- Holds the last protective glass of a 1 kW laser head, so that an operator can pull it out, clean it and put it back.
- Datum: the beam's axis.
- Glass: 24 mm across, 2 mm thick, sealed by an O-ring of 21 × 2 mm squeezed to 1.6 mm against the flat lens block above. That block's edge, 25 mm from the beam over the slot's mouth, has a lead-in of 30° for the ring, 1.7 mm long.
- Slot in the block below: 28 mm wide, 8 mm deep, reaching 17 mm past the beam. One inner corner is cut off by 10 mm; the others have a radius of 5.5 mm. The slot opens 22.5 mm from the beam, at the block's outer face.
- Beam holes in both blocks: 18 mm.
- An M4 set screw in the lower block keeps the drawer in, and is loosened before it is pulled. It bears on the tongue's side away from the cut corner, 9 mm from the beam toward the slot's mouth and 4 mm below the lens block.
- A bought knob with an M4 thread, 6 mm long.
- It must not go in turned over, and the O-ring must not fall out.
- Spatter, dust, gloved hands; 300 a year.

I mill the drawer from 6061 plate: light, clean and stiff enough for a thin tongue. The tongue is 27.8 mm wide and 7.9 mm thick, so it has 0.1 mm of play on each side and under the lens block.

The glass lies in a 24.1 mm recess, 3.5 mm deep, over an 18 mm beam hole. With the 0.1 mm gap, that leaves the O-ring its 1.6 mm. A shallow groove of 25.2 mm in the recess wall keeps the ring in the drawer when it is out.

One nose corner is cut by 10 mm like the slot, so a drawer turned over won't go home. A face plate 40 mm wide stops on the block's outer face, sets the depth and prevents entry end first. It is 8 mm high and takes the knob's thread. Small round reliefs where tongue and plate meet let the cutter pass and the plate seat flat.

CAD program (CadQuery, mm):

```python
"""Window drawer. The beam runs along -x at y = -6, z = 141; the lens block lies on the +x side, and the drawer goes in along -z."""

import math
import cadquery as cq

PITCH = {4: 0.7}  # ISO 261
BEAM_Z = 141
BEAM_Y = -6
HEAD_X = (-205, -108)
WINDOW = (24, 2)
APERTURE = 18
OPTIC_PLAY = 0.1
OPTIC_SEAL = 1.6
FOCUS_BLOCK = (50, 38)
WINDOW_BLOCK = (45, 30)
DRAWER = (28, 8)
DRAWER_KEY = 10
DRAWER_FACE = (40, 8)
DRAWER_GROOVE = (25.2, 1)
KNOB = (4, 16, 9.5, 6)
DRAWER_RELIEF = (2.3, 1.5)  # in the face plate's inner corners: radius, and its centre from each face

BEAM_AT = (BEAM_Y, BEAM_Z)
FOCUS_END = HEAD_X[0] - FOCUS_BLOCK[1]
DRAWER_BACK, DRAWER_STOP = BEAM_Z - WINDOW[0] / 2 - 5, BEAM_Z + WINDOW_BLOCK[0] / 2


def drawer_nose(play, top):
    """The drawer's tongue or its slot, from the far side round the nose with its cut corner."""
    half, back = DRAWER[0] / 2 - play, DRAWER_BACK + 3 * play
    return [(BEAM_Y + half, top), (BEAM_Y + half, back + DRAWER_KEY), (BEAM_Y + half - DRAWER_KEY, back), (BEAM_Y - half, back), (BEAM_Y - half, top)]


DRAWER_TOP = FOCUS_END - OPTIC_PLAY
DRAWER_END = FOCUS_END - DRAWER[1]
SEAT_DEPTH = WINDOW[1] + OPTIC_SEAL - OPTIC_PLAY
GROOVE_FLOOR = DRAWER_TOP - (OPTIC_SEAL - OPTIC_PLAY)

# The tongue and its face plate, whose inner corners are relieved for the cutter.
tongue, half, top = drawer_nose(OPTIC_PLAY, DRAWER_STOP), DRAWER_FACE[0] / 2, DRAWER_STOP + DRAWER_FACE[1]
radius, offset = DRAWER_RELIEF

part = (
    cq.Workplane("YZ", origin=(DRAWER_END, 0, 0))
    .polyline([*tongue, (BEAM_Y - half, DRAWER_STOP), (BEAM_Y - half, top), (BEAM_Y + half, top), (BEAM_Y + half, DRAWER_STOP)])
    .close()
    .extrude(DRAWER_TOP - DRAWER_END)
)
part = part.edges("|X").filter(lambda e: e.Center().z < BEAM_Z).fillet(6)
part = part.faces(">Z").edges("|X").fillet(2)

reliefs = (
    cq.Workplane("YZ", origin=(DRAWER_END, 0, 0))
    .pushPoints([(y + side * offset, z - offset) for (y, z), side in ((tongue[0], 1), (tongue[-1], -1))])
    .circle(radius)
    .extrude(DRAWER_TOP - DRAWER_END)
)
part = part.cut(reliefs)

# seat of the window, and the beam
part = (
    part.copyWorkplane(cq.Workplane("YZ", origin=(DRAWER_TOP, 0, 0)))
    .pushPoints([BEAM_AT])
    .hole(WINDOW[0] + OPTIC_PLAY, SEAT_DEPTH)
    .pushPoints([BEAM_AT])
    .hole(APERTURE, DRAWER[1])
)

# groove that keeps the O-ring
groove = (
    cq.Workplane("YZ", origin=(GROOVE_FLOOR, 0, 0))
    .pushPoints([BEAM_AT])
    .circle(DRAWER_GROOVE[0] / 2)
    .extrude(DRAWER_GROOVE[1])
)
part = part.cut(groove)

# knob: a blind thread has its core drilled four pitches deeper
pitch, thread_depth = PITCH[KNOB[0]], KNOB[3] + 2
part = (
    part.copyWorkplane(cq.Workplane("XY", origin=(0, 0, top)))
    .pushPoints([(FOCUS_END - DRAWER[1] / 2, BEAM_Y)])
    .cboreHole(round(KNOB[0] - pitch + 0.01, 1), KNOB[0], thread_depth, thread_depth + math.ceil(4 * pitch))
)

result = part
```
